A forging vehicle's lifting linkage turns on 80 mm pins. Each pin spans a fork of two plates. This part seats the pin in one of those plates and carries the small plate that locks it.

Measured along the pin from the joint's middle:
- The part's inner face stands at 61 mm, its outer face at 121 mm, where the pin's locking slot begins.
- The fork plate is 30 or 40 mm thick and lies between 67.5 and 110 mm. It reaches at least 125 mm from the pin's axis all round.
- The pin measures 79.75 mm.
- The locking plate is 12 mm thick. Two M12 × 35 screws hold it, 53 mm from the pin's axis and 32 mm to each side.
- Radial load: 318 kN, half of a lift cylinder's push at relief pressure.
- The fork is welded, and its pin must still line up afterwards.
- 60 are needed a year.

The pin needs more length than a 30 or 40 mm plate offers. A collar 60 mm long spreads 318 kN over 80 × 58 mm between its chamfers, which is 69 MPa and easy for S355.

It is turned from hollow bar and welded into the plate. It stands at least 6.5 mm proud on each side, which leaves a corner for a weld all round. The 80 mm bore is finished after welding, in line with the opposite seat, so distortion doesn't tilt the pin.

The outside is 170 mm. That leaves 40 mm of plate round it at a 125 mm plate end, and puts the two M12 threads in solid metal: about 16 mm remains to the bore and 17 mm to the rim. The threads are 28 mm deep, and the screws enter 23 mm. Chamfers of 1 mm lead the pin in.

The part in FreeCAD (millimetres):

```python
"""Link keeper boss. Z runs outward along the pin from the part's inner face, which stands 61 from the joint's middle."""

import FreeCAD as App
import Part
from FreeCAD import Vector

LEAD_IN = 1
PITCH = {6: 1, 8: 1.25, 10: 1.5, 12: 1.75, 16: 2, 20: 2.5, 24: 3}  # ISO 261 coarse
MAIN_PIN = 100
LINK_PIN = 80
TONG_PIN = 140
BOSS_D = {MAIN_PIN: 190, LINK_PIN: 170, TONG_PIN: 300}
BOSS_L = {MAIN_PIN: 70, LINK_PIN: 60, TONG_PIN: 70}
KEEPER_ROW = 24
KEEPER_BITE = {MAIN_PIN: 14, LINK_PIN: 11}
KEEPER_SPAN = {MAIN_PIN: 72, LINK_PIN: 64}
SIDES = (-1, 1)


def drilled(shape, places, diameter, depth):
    holes = [Part.makeCylinder(diameter / 2, depth, place - Vector(0, 0, depth)) for place in places]
    return shape.cut(Part.makeCompound(holes))


def tapped(shape, places, diameter, depth):
    """Blind threads, each drilled three pitches deeper."""
    shape = drilled(shape, places, diameter, depth)
    return drilled(shape, places, diameter - PITCH[diameter], depth + 3 * PITCH[diameter])


def on_top(centres, z):
    return [Vector(x, y, z) for x, y in centres]


def keeper_screws(pin, centre=(0, 0)):
    return [(centre[0] + side * KEEPER_SPAN[pin] / 2, centre[1] + pin / 2 - KEEPER_BITE[pin] + KEEPER_ROW) for side in SIDES]


pin = LINK_PIN
screws = keeper_screws(LINK_PIN)

collar = Part.makeCylinder(BOSS_D[pin] / 2, BOSS_L[pin]).cut(Part.makeCylinder(pin / 2, BOSS_L[pin]))
rims = [e for e in collar.Edges if isinstance(e.Curve, Part.Circle)]
collar = collar.makeChamfer(LEAD_IN, rims)
collar = tapped(collar, on_top(screws, BOSS_L[pin]), 12, 28)

result = collar
Part.show(result)
```
